Please design the electronics cover of a crop-spraying quadcopter, 300 a year. Heights count from the cover's lower rim, and x and y from the aircraft's centre, with the nose at −y.

- The floor plate's edge runs, in each quarter, through (0, 203.5), (55.8, 194.6), (81.3, 129.9) and (129.5, 81.7), with rounded corners. A sponge bulb on it needs a 3.5 mm gap to your inner face.
- Four arms leave at 45° to the axes, with their centres 25 mm up. Each wears a rubber collar with a square heel below, both 42 mm wide, which your opening should grip lightly.
- Four brackets take M3 screws at y = ±36, 17 mm up, on sides that lean in by 6°.
- Inside, the flight controller reaches 59 mm up, a 42 mm satellite receiver at y = −168 reaches 62 mm, and a plate's corners at (78, 123) and (123, 78) reach 49 mm.

It lives in sun, drizzle and pesticide, and comes off for service.

The cover carries no load but must keep its shape and colour outdoors, so it is ASA, thermoformed over one mould and then trimmed. That suits 300 a year far better than an injection tool of this size.

Forming wants sides that release: they lean in 6°, which also lays them flat on the brackets. The wall is 1.7 mm, and the upper edges are rounded by 5 mm.

The rim is 270 mm wide and 418 mm long, which leaves the 3.5 mm for the sponge bulb. The roof is 98 mm high at the crown and falls toward the nose, where it still clears the satellite receiver by a few millimetres. A panel covers the crown: it is raised by 1 mm over the flat middle, and ends toward the nose in a brow that stands nearly 4 mm above the falling roof.

Each arm opening is a 41.6 mm slot with a round top, open at the rim, so the cover drops straight over the arms and squeezes the collars by 0.4 mm. Four 3.4 mm holes pass the screws.

CAD program (build123d, mm):

```python
"""Canopy."""

import functools
import math
from typing import NamedTuple
from build123d import *

DOWN = (Align.CENTER, Align.CENTER, Align.MAX)
G14_D = 13.16
G14_PITCH = 1.337
PITCH = {3: 0.5, 4: 0.7, 5: 0.8, 6: 1, G14_D: G14_PITCH}
CLEAR = {3: 3.4, 4: 4.5, 5: 5.5}
BELOW, ABOVE = (0, 0, -1), (0, 0, 1)


class Drilled(NamedTuple):
    """A hole from `at` along `along`. tap: depth of its thread (d is then the thread's size); sink: countersink across."""
    at: tuple
    along: tuple
    d: float
    depth: float
    tap: float = 0
    sink: float = 0
    blind: bool = False


def four(x, y):
    return [(x, y), (-x, y), (-x, -y), (x, -y)]


def from_top(spots, z, d, depth, **more):
    return [Drilled((x, y, z), BELOW, d, depth, **more) for x, y in spots]


ARM_Z, MOTOR_R, ARM_ANGLES = 442, 750, (45, 135, 225, 315)
SOFT_BORE = 34
COLLAR = [(SOFT_BORE / 2, 0), (21, 0), (21, 12), (24, 12), (24, 15), (22.5, 16.5), (SOFT_BORE / 2, 16.5)]
PLATE_T = 2
CLAMP_H = 22
DECK_Z = ARM_Z - CLAMP_H
RIM_DROP = 1
FLOOR_Z = DECK_Z - PLATE_T
RIM_Z = FLOOR_Z - RIM_DROP
RIM = [(0, 209), (60, 199), (86, 133), (135, 84)]  # a quarter of the canopy's rim: nose, nose corner, the arm's face
RIM_CORNERS, CANOPY_DRAFT, CANOPY_WALL, CANOPY_EDGE = (24, 14, 26), 6, 1.7, 5
ROOF = [(0, 98), (44, 98), (125, 84), (215, 56)]  # y, height over the rim: the flat crown, then the arc down to the nose
TAIL = [ROOF[1], (125, 87), (215, 63)]  # the tail stands higher
BROW_X, BROW_Y, BROW_H, BROW_SLOPE, BROW_DRAFT = 64, (68, 85), 1, 4, 55  # a raised panel on the crown ends in an arched brow: y of its corners and of its middle
ROOF_CROWN, SHOULDER = 620, [(62, 98), (104, 79), (140, 42)]  # the roof's radius across; x, height of the rounded sides
SCALLOP, SCALLOP_Z, SCALLOP_LEAN, SCALLOP_CORNER = [(58, 224), (84, 130), (160, 53)], 48, 22, 18  # the flanks lean in over the arms
NOTCH_W = 2 * COLLAR[1][0] - 0.4
BRACKET_Y = 36
BRACKET_T = 3
BRACKET_FOOT = 21
BRACKET_PITCH = 11
BRACKET_SCREW = 14
LEAN = math.radians(CANOPY_DRAFT)
BRACKET_X = RIM[3][0] - (DECK_Z - RIM_Z) * math.tan(LEAN) - CANOPY_WALL / math.cos(LEAN)
SKIRT_WAY = (-math.cos(LEAN), 0, -math.sin(LEAN))
BRACKET_HOLES = from_top([(6 - BRACKET_FOOT, way * BRACKET_PITCH / 2) for way in (1, -1)], BRACKET_T, 3, BRACKET_T, tap=BRACKET_T) + [Drilled((-BRACKET_SCREW * math.sin(LEAN), 0, BRACKET_SCREW * math.cos(LEAN)), SKIRT_WAY, 3, BRACKET_T, tap=BRACKET_T)]
SKIRT_AT = Vector(BRACKET_X, 0, DECK_Z - RIM_Z) + Vector(BRACKET_HOLES[2].at) - Vector(SKIRT_WAY) * CANOPY_WALL
CANOPY_HOLES = [Drilled((x, y, SKIRT_AT.Z), (math.copysign(SKIRT_WAY[0], -x), 0, SKIRT_WAY[2]), CLEAR[3], CANOPY_WALL + 0.5) for x, y in four(SKIRT_AT.X, BRACKET_Y)]


def outline(points, plane=Plane.XY):
    with BuildSketch(plane) as sketch:
        with BuildLine():
            Polyline(*points, close=True)
        make_face()
    return sketch.sketch


def half_section(points):
    """Radius and height of a turned piece, ready to revolve about Z."""
    return outline(points, Plane.XZ)


def drill(holes):
    for hole in holes:
        r, core = hole.d / 2, (hole.d - PITCH.get(hole.d, 0) * bool(hole.tap)) / 2
        mouth = [(hole.sink / 2, 0), (r, hole.sink / 2 - r)] if hole.sink else [(r, 0)]
        step = [(r, hole.tap), (core, hole.tap)] if hole.blind and hole.tap else []
        point = [(core, hole.depth), (0, hole.depth + 0.6 * core)] if hole.blind else [(r, hole.depth), (0, hole.depth)]
        plane = Plane(hole.at, z_dir=hole.along)
        revolve(plane.location * half_section([(0, 0), *mouth, *step, *point]), Axis(hole.at, hole.along), mode=Mode.SUBTRACT)


def rim_sketch(inset):
    """The canopy's rim, drawn in by inset: two rounded noses, four faces for the arms, two straight sides."""
    nose, *corners = RIM
    with BuildSketch() as sketch:
        with BuildLine():
            for way in (1, -1):
                ThreePointArc((-corners[0][0], way * corners[0][1]), (0, way * nose[1]), (corners[0][0], way * corners[0][1]))
                Polyline(*[(way * x, y) for x, y in corners], *[(way * x, -y) for x, y in reversed(corners)])
        make_face()
        for (x, y), radius in zip(corners, RIM_CORNERS):
            fillet([v for v in sketch.vertices() if math.hypot(abs(v.X) - x, abs(v.Y) - y) < 0.01], radius)
        if inset:
            offset(amount=-inset)
    return sketch.sketch


def arched(left, right, inset, ridge):
    """An arc to each side, drawn in by inset, joined over the middle and closed far below."""
    sides = []
    for way, arc in ((-1, left), (1, right)):
        points = [Vector(way * x, y) for x, y in arc]
        centre = Edge.make_three_point_arc(*points).arc_center
        sides.append([p + (centre - p).normalized() * inset for p in points])
    (a, _, c), (b, _, d) = sides
    with BuildSketch() as sketch:
        with BuildLine():
            for side in sides:
                ThreePointArc(*side)
            Polyline(a, *[(0, a.Y + ridge)][:bool(ridge)], b)
            Polyline(c, (c.X, -50), (d.X, -50), d)
        make_face()
    return sketch.sketch


def brow(inset, crown):
    """The panel on the crown, as a solid that reaches down into the roof."""
    top, sunk, reach = ROOF[0][1] + BROW_H - inset, 10, BROW_Y[1] + 25
    with BuildPart() as panel:
        with BuildSketch(Plane.XY.offset(ROOF[0][1] - sunk - inset)):
            with BuildLine():
                for way in (1, -1):
                    ThreePointArc((-BROW_X, way * BROW_Y[0]), (0, way * BROW_Y[1]), (BROW_X, way * BROW_Y[0]))
                    Line((way * BROW_X, -BROW_Y[0]), (way * BROW_X, BROW_Y[0]))
            make_face()
            offset(amount=0.7 * sunk * math.tan(math.radians(BROW_DRAFT)) - inset / 2, kind=Kind.INTERSECTION)
        extrude(amount=sunk + 2 * BROW_H, dir=ABOVE)
        draft(panel.faces().filter_by(lambda f: abs(f.normal_at().Z) < 0.1), Plane.XY.offset(ROOF[0][1] - sunk - inset), BROW_DRAFT)
        half = [(ROOF[1][0], top), (reach, top - (reach - ROOF[1][0]) * math.tan(math.radians(BROW_SLOPE))), (reach, 0)]
        revolve(outline([*half, *[(-y, z) for y, z in reversed(half)]], Plane.YZ).rotate(crown, -25), crown, 50, mode=Mode.INTERSECT)
    return panel.part


@functools.cache
def canopy_body(inset, below=0):
    """The canopy as a solid, inset from its skin and carried on below its rim."""
    with BuildPart() as flanks:
        with BuildSketch(Plane.XY.offset(SCALLOP_Z - 20)) as plan:
            half = [*reversed(SCALLOP), *[(-x, y) for x, y in SCALLOP]]
            add(outline([(way * x, way * y) for way in (1, -1) for x, y in half]))
            fillet([v for v in plan.vertices() if abs(abs(v.X) - SCALLOP[1][0]) < 0.01], SCALLOP_CORNER)
        extrude(amount=ROOF[0][1] + 22 - SCALLOP_Z, dir=ABOVE)
        draft(flanks.faces().filter_by(lambda f: abs(f.normal_at().Z) < 0.1), Plane.XY.offset(SCALLOP_Z - inset / math.sin(math.radians(SCALLOP_LEAN))), SCALLOP_LEAN)
        with Locations((0, 0, SCALLOP_Z - 20)):
            Box(500, 500, SCALLOP_Z, align=DOWN)
    crown = Axis((0, 0, ROOF[0][1] - ROOF_CROWN), (0, 1, 0))
    with BuildPart() as body:
        extrude(Pos(0, 0, -below) * rim_sketch(inset / math.cos(LEAN) - below * math.tan(LEAN)), ROOF[0][1] + below + 2, dir=ABOVE)
        draft(body.faces().filter_by(lambda f: abs(f.normal_at().Z) < 0.1), Plane.XY.offset(-below), CANOPY_DRAFT)
        revolve((Plane.YZ * arched(ROOF[1:], TAIL, inset, 0)).rotate(crown, -25), crown, 50, mode=Mode.INTERSECT)
        extrude(Plane.XZ * arched(SHOULDER, SHOULDER, inset, 20), RIM[0][1] + 20, both=True, mode=Mode.INTERSECT)
        add(flanks.part, mode=Mode.INTERSECT)
        fillet(body.edges().filter_by(lambda e: e.bounding_box().min.Z > 20), CANOPY_EDGE - inset)
        add(brow(inset, crown))
    return body.part


def notch_sketch():
    with BuildSketch(Plane.YZ) as notch:
        with Locations((0, ARM_Z - RIM_Z)):
            Circle(NOTCH_W / 2)
            Rectangle(NOTCH_W, 40, align=(Align.CENTER, Align.MAX))
    return notch.sketch


with BuildPart() as canopy:
    add(canopy_body(0))
    add(canopy_body(CANOPY_WALL, 2), mode=Mode.SUBTRACT)
    for angle in ARM_ANGLES[:2]:
        extrude(Rot(0, 0, angle) * notch_sketch(), MOTOR_R / 3, both=True, mode=Mode.SUBTRACT)
    drill(CANOPY_HOLES)

result = canopy.part
```
